A 42 g battery rides on this roof of a small drone, strapped round it by a 5 mm band at x 9.4 (x aft from the craft's centre), and presses down with up to 3.2 N in a full-power climb. M2 screws join it to posts at x −25.4, y ±9.2 and x 41.7, y ±10, and four more, on a 20 mm square centred at x −9.2, hang a circuit board below; two cheeks 1.5 mm thick, inner faces at y ±8, enter it with 6 mm tabs centred at x −34.4. Battery leads rise at x 40.6, y −0.6 and −3.2, a 9.6 mm lens pivoted at x −36, 7.5 mm below, tilts up 35 degrees, and propellers sweep 38 mm round points 50.6 mm out in x and y; 10,000 a year.

The battery's push is small: 3.2 N spread over the 67 mm between posts gives 3.2 × 67 / 8 = 27 N mm. Even across the slots, where about 9.6 mm of width remains, 1.5 mm laminate sees under 10 MPa. Phenolic sheet is therefore enough, at half the mass of aluminium, drilled and routed.

The outline does several jobs. The nose is wide enough for posts, cheeks and the front board screws, and is notched for the lens. Two ears at x 0.8 carry the rear board screws. Behind them the plate narrows to a waist under 16 mm wide, where the ears and the widening tail keep the battery band from creeping. The tail is notched to x 37.6, so the leads rise without crossing an edge. Its rounded corners stay about 1.4 mm outside the propellers' circles.

Six slots, 2 mm wide, and a window behind the lens notch take out weight.

CAD program (CadQuery, mm):

```python
"""Top plate."""

import math
import cadquery as cq

PLATE_T = 1.5
M2_CLEAR = 2.2
STACK_PITCH = 26  # screw square of another board, lower down at the craft's centre and turned 45 degrees; the 3 mm hole lies above its rear screw
SCREW_R = STACK_PITCH / math.sqrt(2)
SLOT_W, SLOT_Y = 2, 5
TOP_SLOTS = [(-20.5, 0, SLOT_Y), (-23, 3, 0), (-20.5, 0, -SLOT_Y), (17.7, 35.3, SLOT_Y), (22.6, 35.3, 0), (17.7, 35.3, -SLOT_Y)]
TOP_HOLES = [(-36.2, 2), (SCREW_R, 3)]  # x, diameter
TOP_WINDOW = [(-34.3, 0, 4), (-33.6, 3.4, 2), (-31, 5, 2), (-27.6, 5, 1.1)]
FRONT_POST, REAR_POST = (-25.4, 9.2), (41.7, 10)
POSTS = [(x, side * y) for x, y in (FRONT_POST, REAR_POST) for side in (-1, 1)]
NOSE = [(-37.6, 0, 10), (-42.3, 8, 1.2), (-42.3, 10.4, 1.2), (-21, 13.6, 3)]
TOP_OUTLINE = [*NOSE, (-16.6, 13, 3), (-6, 8.2, 8), (-1.7, 7.8, 1.2), (-1.7, 12.5, 2.4), (3.3, 12.5, 2.4), (3.3, 7.7, 1.2), (16, 7.9, 30),
               (43.9, 12.5, 2.1), (43.9, 8, 1.5), (39.6, 6.6, 2), (36.8, 0, 9)]
CHEEK_Y, CHEEK_PLAY = 8, 0.05  # inner face; the slots are wider than the tabs by the play
TAB_X = -34.4
TAB_L = 6
VTX_X = -9.2
VTX_PITCH = 20
VTX_SCREWS = [(VTX_X + a * VTX_PITCH / 2, b * VTX_PITCH / 2) for a in (-1, 1) for b in (-1, 1)]


def outline(corners):
    """A polygon of (x, y, radius) with each corner rounded."""
    points = [(x, y) for x, y, _ in corners]
    shape = cq.Sketch().polygon([*points, points[0]])
    for x, y, radius in corners:
        if radius:
            shape = shape.reset().vertices(cq.selectors.NearestToPointSelector((x, y, 0))).fillet(radius)
    return shape.reset()


def both_sides(half):
    return half + [(x, -y, r) for x, y, r in reversed(half) if y]


def slots(body, rows):
    for start, end, y in rows:
        body = body.pushPoints([((start + end) / 2, y)]).slot2D(end - start, SLOT_W).cutThruAll()
    return body


def tab_slots(body):
    """A tab's four corners touch the round ends."""
    width = PLATE_T + CHEEK_PLAY
    length = TAB_L - math.sqrt(width ** 2 - PLATE_T ** 2) + width
    return (
        body.pushPoints([(TAB_X, CHEEK_Y + PLATE_T / 2), (TAB_X, -CHEEK_Y - PLATE_T / 2)])
        .slot2D(length, width)
        .cutThruAll()
    )


window = cq.Workplane("XY").placeSketch(outline(both_sides(TOP_WINDOW))).extrude(PLATE_T)
plate = cq.Workplane("XY").placeSketch(outline(both_sides(TOP_OUTLINE))).extrude(PLATE_T).cut(window)
plate = slots(plate, TOP_SLOTS)
plate = tab_slots(plate)
plate = plate.pushPoints(POSTS + VTX_SCREWS).circle(M2_CLEAR / 2).cutThruAll()
for x, diameter in TOP_HOLES:
    plate = plate.pushPoints([(x, 0)]).circle(diameter / 2).cutThruAll()

result = plate
```
